A loose steel core in a transformer's removable end has to be pushed against its mating faces. Two springs side by side do this; design one.

Measure from the core's flat back, which is 18 mm wide. A plastic wall faces it 6.8 mm away when the transformer is closed and 8.8 mm away when it is open. Stops leave 42 mm along the core, and the room is 19.4 mm deep. Each spring should give 10 to 25 N closed and still push lightly when open. The load should reach the core near the middle of the spring.

It is closed a few dozen times in its life and then stays squeezed for years at up to about 80 °C. Volume: 40,000 a year.

A coil spring in a height of 6.8 mm would need seats and would press on a small spot. A bowed leaf uses the 42 mm of length instead. It is sheared from 301 stainless strip, 0.3 x 18 mm, and bowed on a multi-slide.

A flat crown, 6 mm long, bears on the core. Arms slope away at 25° when fitted, and the feet stand about 36 mm apart. The toes turn up by 15°, so the feet slide on the plastic as the leaf flattens. Bends have an inner radius of 2 mm, over six thicknesses.

The drawing shows the closed height of 6.8 mm; the strip is bent further, to a free height of 9.3 ± 0.3 mm, so that it springs. At 20 N each foot carries 10 N on a 15 mm arm. The stress is 150 N mm / 0.27 mm³ = 560 MPa, which hard 301 strip holds.

The crown bears at its two ends, so it bends along with the arms. With E = 190 GPa and I = 18 x 0.3³ / 12 = 0.0405 mm⁴, EI is 7,700 N mm². At 20 N the leaf gives by 10 x (15³ / (3 cos 25°) + 3 x 15²) / 7,700 = 2.5 mm, or 8 N/mm. From 9.3 mm free it therefore pushes with 20 N closed and about 4 N open. Over the tolerance that is 18 to 22 N closed and 2 to 6 N open.

The part in OpenSCAD (millimetres):

```openscad
// Core spring. As fitted: the crown's outer face lies on z = 0 and the feet stand LEAF_H above it.

$fn = 96;

WINDOW_Y = 60;
YOKE = 32;
BOTTOM = -WINDOW_Y - YOKE;
WALL = 2;
DRAFT = 1;
CORE_T = 12;
CORE_W = 18;
CORE_BOTTOM = -71;
LEAF_T = 0.3;
LEAF_R = 2;
LEAF_CROWN = 6;
LEAF_TOE = 2;
LEAF_SLOPE = 25;
LEAF_TOE_UP = 15;
LEAF_Y = CORE_BOTTOM - CORE_T;
LEAF_H = LEAF_Y - (BOTTOM + WALL) - CORE_W / 2 * tan(DRAFT);
LEAF_ARM = (LEAF_H - LEAF_T - (2 * LEAF_R + LEAF_T) * (1 - cos(LEAF_SLOPE))) / sin(LEAF_SLOPE);

// Bend centres: the shoulder's lies above the leaf, the foot's below it
shoulder = [LEAF_CROWN / 2, LEAF_T + LEAF_R];
foot = shoulder
    + (2 * LEAF_R + LEAF_T) * [sin(LEAF_SLOPE), -cos(LEAF_SLOPE)]
    + LEAF_ARM * [cos(LEAF_SLOPE), sin(LEAF_SLOPE)];
toe = LEAF_TOE * [cos(LEAF_TOE_UP), -sin(LEAF_TOE_UP)];

function arc(c, r, from, to, steps = ceil($fn / 6)) =
    [for (i = [0:steps]) let (a = from + (to - from) * i / steps) c + r * [cos(a), sin(a)]];

module half_profile() {
    under = arc(foot, LEAF_R, 90 + LEAF_SLOPE, 90 - LEAF_TOE_UP);
    over = arc(foot, LEAF_R + LEAF_T, 90 - LEAF_TOE_UP, 90 + LEAF_SLOPE);
    polygon(concat(
        [[0, 0]],
        arc(shoulder, LEAF_R + LEAF_T, -90, -90 + LEAF_SLOPE),
        under,
        [under[len(under) - 1] + toe, over[0] + toe],
        over,
        arc(shoulder, LEAF_R, -90 + LEAF_SLOPE, -90),
        [[0, LEAF_T]]
    ));
}

module leaf() {
    rotate([90, 0, 0])
        linear_extrude(height = CORE_W, center = true)
            union() {
                half_profile();
                mirror([1, 0]) half_profile();
            }
}

leaf();
```
